In a two-finger gripper each finger rides on a small linear carriage and is pulled by a toothed belt beside it. This part joins carriage, belt and finger. Datum: the middle of the carriage's top face; y is the way of travel.

- Carriage: 20 mm wide in x, with M3 threads at (±7.5, ±5), 3 mm deep.
- Belt: 3MGT, 3 mm pitch, 6 wide, 1.2 thick without its round teeth, which stand 1.1 high. It runs on edge along y with its inner face at x 12.5, from z −7.5 to −1.5, its teeth toward the carriage.
- Finger: a flat foot, 21 mm wide, y −13 to 10, 4 mm thick. It lies on this part and has screw holes at (±7.5, −5) only.
- The gripper's base is at z −10.
- Posts of the gripper's cover stand on that base, from x 16.6 outward. This part passes them as it travels.
- Pull of the belt: 70 N, 140 N peak.
- The belt must be fitted without cutting it. Forty a year.

The belt has to be gripped by its teeth, because friction alone would creep under 140 N. I give the part two jaws with a 1.3 mm slot between them, open at the bottom, so that the closed belt slides in edgewise. Seven round grooves at 3 mm pitch take the teeth, and at peak each carries 20 N.

Such fine grooves in a deep slot are awkward to mill, and a mould isn't worth making for 40 a year. Sintered PA12 forms them directly and is tough enough for thin jaws.

Above the jaws lies a plate, 27 x 26 mm and 3.5 mm thick, between carriage and finger. The finger's own two screws pass through it into the carriage, so it needs no fastening of its own and is simply clamped. The jaws start 0.1 mm beside the carriage and end at z −7.5, which leaves 2.5 mm above the gripper's base. The part's outer side, at x 16, passes the cover's posts with 0.6 mm to spare.

CAD program (FreeCAD, mm):

```python
"""Finger carrier. Its jaws take one run of the belt, whose teeth lie in the grooves."""

import FreeCAD as App
import Part
from FreeCAD import Vector

HAND_DECK_Z = 36
HAND_DECK_T = 4
CARRIAGE = (20, 29, 10)
CARRIAGE_HOLES = (15, 10)
PULLEY_D = 25
BELT_PITCH = 3
BELT_W = 6
BELT_T = 1.2
CARRIER_T = 3.5


def corners(x, y, z=0, about=(0, 0)):
    return [Vector(about[0] + i * x, about[1] + j * y, z) for i in (-1, 1) for j in (-1, 1)]


def rod(d, z0, z1, at=Vector()):
    return Part.makeCylinder(d / 2, abs(z1 - z0), at + Vector(0, 0, min(z0, z1)))


def block(x0, x1, y0, y1, z0, z1):
    return Part.makeBox(abs(x1 - x0), abs(y1 - y0), abs(z1 - z0), Vector(min(x0, x1), min(y0, y1), min(z0, z1)))


CLEARANCE = {2.5: 2.9, 3: 3.4, 4: 4.5, 5: 5.5, 6: 6.6, 8: 9}

RAIL_Z = HAND_DECK_Z + HAND_DECK_T
CARRIER_Z = RAIL_Z + CARRIAGE[2]
BELT_Z = RAIL_Z + 2.5
CARRIAGE_THREADS = corners(CARRIAGE_HOLES[0] / 2, CARRIAGE_HOLES[1] / 2)
CARRIAGE_SCREWS = [p for p in CARRIAGE_THREADS if p.y < 0]

jaw, top = PULLEY_D / 2 - 0.05, BELT_Z + BELT_W - CARRIER_Z + 0.3

part = block(-11, 16, -13, 13, 0, CARRIER_T)
part = part.makeFillet(1, [e for e in part.Edges if abs(e.BoundBox.ZLength - CARRIER_T) < 0.01])
part = part.fuse(block(CARRIAGE[0] / 2 + 0.1, 16, -12, 12, -7.5, 0)).removeSplitter()

part = part.cut(block(jaw, jaw + BELT_T + 0.1, -14, 14, -8, top))
for p in CARRIAGE_SCREWS:
    part = part.cut(rod(CLEARANCE[3], -1, CARRIER_T, p))
for k in range(-3, 4):
    part = part.cut(rod(1.9, -8, top, Vector(jaw - 0.25, k * BELT_PITCH, 0)))

result = part.removeSplitter()
Part.show(result)
```
